Design the hollow shaft of a frameless motor in a robot joint. Distances are from its gear end.
- Gear cam: 25 H6 pilot over the first 3.5 mm, held by four M2.5 screws on a 20.5 mm circle that enter 6 mm.
- Lip seal for 25 mm from 16.5 to 20.5 mm.
- Bearing 6805 from 22.5 to 29.5 mm, pushed on from the gear end.
- Magnet ring, 25 mm bore, bonded from 35.5 to 48.5 mm. It has no iron behind it.
- Bearing 6804 from 51.5 to 58.5 mm, pushed on from the rear.
- Brake disc from 64 to 72 mm: 19.5 mm bore with flats 18.4 mm apart. It must float endwise and pass 0.8 Nm.
- Encoder ring, 18 mm bore, from 73.5 to 76.5 mm.
- A tube, 14.96 mm across, passes through and turns only slowly.
- 1.4 Nm peak, 2,270 rpm, two per robot, 2,000 a year.

The magnets need iron behind them, and seal and bearings need ground seats. So the shaft is C45 steel: turned, milled for the flats, and ground on the nose and both journals. Before grinding, the nose is induction-hardened to at least 45 HRC from 15 to 21 mm, because the seal's lip rubs there at 3 m/s and would groove soft C45. The 4.5 mm wall under the magnets carries their flux.

A collar 28 mm across, from 29.5 to 35.5 mm, stops the front bearing on one side and the magnets on the other. From it the diameters fall both ways, so every part slides on from its own end. The journals are 0.012 mm over size for a light press. The nose is 0.014 mm under 25 mm, and serves both cam and seal.

The bore is 16 mm, 0.5 mm clear of the tube. That leaves about 1 mm of metal on each side of the M2.5 threads. They carry only 34 N each at 1.4 Nm. The brake seat has two flats 18.24 mm apart, with 0.08 mm of play a side, so the disc drives but still floats.

The part in CadQuery (millimetres):

```python
"""Motor shaft 20. Its gear end lies at z = 10, so each z is 10 more than the brief's distance."""

import math
import cadquery as cq

PLAY = 0.02
BEARING_PRESS = 0.006  # a side, on the inner rings; the outer rings have as much play, so that the wave washer preloads both bearings
BEARING_LIP = 1.5
WAVE = 1
COIL_GAP = 1
NOSE_AT = 10
CAM_PLAY = 0.007
PLATE_LIP = 2.5
BRAKE_H = 12
CAM_SCREWS = (45, 135, 225, 315)
DISC_PLAY = 0.08  # a side, off the shaft's seat and flats, so that the brake disc floats along them
ENCODER_H, ENCODER_GAP = 3, 0.5
BEARINGS = {6804: (20, 32, 7), 6805: (25, 37, 7)}


class Joint:
    """One of the three joint sizes. Its z runs from the output face to the cap; the port lies on its +x."""

    def __init__(j, gear_l, stack, turns, front, rear, cam_screw, tube_d, nest=0):
        j.stack = stack
        j.cam_screw = cam_screw
        j.nose_r = BEARINGS[front][0] / 2
        j.journal_r = BEARINGS[rear][0] / 2
        j.hub_r = j.journal_r - 0.25 - DISC_PLAY
        j.hub_flat = j.journal_r - 0.8 - DISC_PLAY
        j.shaft_end_r = j.journal_r - 1
        j.shaft_bore_r = tube_d / 2 + 0.5
        j.cam_screw_r = (j.nose_r + j.shaft_bore_r) / 2
        # stations along the axis
        j.front_at = gear_l + BEARING_LIP + WAVE
        j.floor = j.front_at + BEARINGS[front][2]
        j.stack_at = j.floor + COIL_GAP + turns
        j.plate_at = j.stack_at + stack + turns + COIL_GAP - nest  # a long stator is set so much nearer to the brake plate, with its windings in the plate's pocket
        j.brake_at = j.plate_at + BEARINGS[rear][2] + PLATE_LIP
        j.hub_at = j.brake_at + 2.5
        j.encoder_at = j.brake_at + BRAKE_H + ENCODER_GAP


J20 = Joint(gear_l=30, stack=13, turns=5, front=6805, rear=6804, cam_screw=2.5, tube_d=15, nest=3)


def tan(degrees):
    return math.tan(math.radians(degrees))


def polar(r, angle, z=0):
    return r * math.cos(math.radians(angle)), r * math.sin(math.radians(angle)), z


def circle_of(r, angles, z=0):
    return [polar(r, a, z) for a in angles]


def chamfered(corners):
    """The points of an outline whose corners are (r, z), or (r, z, chamfer)."""
    points = []
    for before, here, after in zip([corners[-1], *corners], corners, [*corners[1:], corners[0]]):
        if len(here) == 3:
            for other in (before, after):
                share = here[2] / math.dist(here[:2], other[:2])
                points.append((here[0] + (other[0] - here[0]) * share, here[1] + (other[1] - here[1]) * share))
        else:
            points.append(here[:2])
    return points


def turned(points):
    """A half section of (r, z) points, revolved about the z axis."""
    return cq.Workplane("XZ").polyline(points).close().revolve(360, (0, 0, 0), (0, 1, 0))


CAM_SCREW_DEPTH = 8


def shaft_outline(j):
    """Nose, front journal, collar, magnet seat, rear journal, brake seat and encoder seat."""
    end, collar_r, magnet_end, journal_end = j.encoder_at + ENCODER_H, j.nose_r + 1.5, j.stack_at + j.stack + 0.5, j.brake_at - PLATE_LIP + 0.5
    nose_r, front_r, journal_r = j.nose_r - CAM_PLAY, j.nose_r + BEARING_PRESS, j.journal_r + BEARING_PRESS
    return [(j.shaft_bore_r, NOSE_AT), (nose_r, NOSE_AT, 0.4), (nose_r, j.front_at - 1), (front_r, j.front_at), (front_r, j.floor), (collar_r, j.floor), (collar_r, j.stack_at), (j.nose_r - PLAY, j.stack_at),
            (j.nose_r - PLAY, magnet_end), (j.journal_r + 1, magnet_end + 1.5), (j.journal_r + 1, j.plate_at), (journal_r, j.plate_at), (journal_r, journal_end),
            (j.hub_r, journal_end + 1), (j.hub_r, j.encoder_at), (j.shaft_end_r - PLAY, j.encoder_at), (j.shaft_end_r - PLAY, end, 0.3), (j.shaft_bore_r, end)]


def make_motor_shaft(j):
    flats = (
        cq.Workplane("XY", origin=(0, 0, j.hub_at))
        .pushPoints([(j.hub_flat + 2, 0), (-j.hub_flat - 2, 0)])
        .box(4, 20, BRAKE_H, centered=(True, True, False))
    )
    # a blind hole ends in the drill's point
    screw_r = j.cam_screw / 2
    drill = turned([(0, 0), (screw_r, 0), (screw_r, CAM_SCREW_DEPTH), (0, CAM_SCREW_DEPTH + screw_r / tan(59))]).val()
    screws = (
        cq.Workplane("XY")
        .pushPoints(circle_of(j.cam_screw_r, CAM_SCREWS, NOSE_AT))
        .eachpoint(lambda place: drill.moved(place))
    )
    return turned(chamfered(shaft_outline(j))).cut(flats).cut(screws)


result = make_motor_shaft(J20)
```
